Behind the rotor of a flail mower hangs a rubber flap that stops stones. It tears out if only bolt heads hold it, so it needs a clamping piece over its top edge.

Taking the bolt line as datum: five M6 threads sit in the hood's rear wall, at the middle and at 185 and 370 mm to each side. The flap is 5 mm thick and 806 mm wide, and reaches from 16 mm above the line to 100 mm below. Two slits divide it, ending 13 mm below the line. The head's side plates are 830 mm apart. Bolt flanges are 14 mm across.

Wet clippings pack against it all day, stones hit it, and the rubber gets replaced in the yard. Make 300 a year.

The clamp has to press between the bolts, 185 mm apart, and not just under them. A flat bar 3 mm thick and 26 mm wide does that over the flap's whole 806 mm, and leaves 12 mm to each side plate.

The width comes from the slits. The bar's lower edge lies 13 mm below the bolts, exactly where they end, so all three tongues of rubber bend along one straight line. The 14 mm flanges sit well inside it.

Five 6.6 mm holes on the centre line make it the same either way up and either way round. Corners are rounded to 4 mm. It is laser-cut from S235 and zinc plated, because the yard will take it off and paint would chip at the bolts.

The model, in FreeCAD:

```python
"""Flap strip. y runs across the machine and z upward; the bolt line lies at z = -32, and the face on the rubber at x = 0."""

import FreeCAD as App
import Part
from FreeCAD import Vector

CLEAR = {3: 3.4, 4: 4.5, 5: 5.5, 6: 6.6, 8: 9, 10: 11, 12: 13, 16: 17, 20: 20.5}
HEAD_Y = 415
FLAP_BOLT_W = -32
FLAP_YS = (-370, -185, 0, 185, 370)
STRIP_T, STRIP_W = 3, 26
top = FLAP_BOLT_W + STRIP_W / 2
low = FLAP_BOLT_W - STRIP_W / 2
t = STRIP_T

length = 2 * HEAD_Y - 24
bar = Part.makeBox(t, length, top - low, Vector(-t, -length / 2, low))
corners = [e for e in bar.Edges if abs(e.Length - t) < 1e-6]
bar = bar.makeFillet(4, corners)

holes = [
    Part.makeCylinder(CLEAR[6] / 2, t + 2, Vector(-t - 1, y, FLAP_BOLT_W), Vector(1, 0, 0))
    for y in FLAP_YS
]
bar = bar.cut(holes)

result = bar
Part.show(result)
```
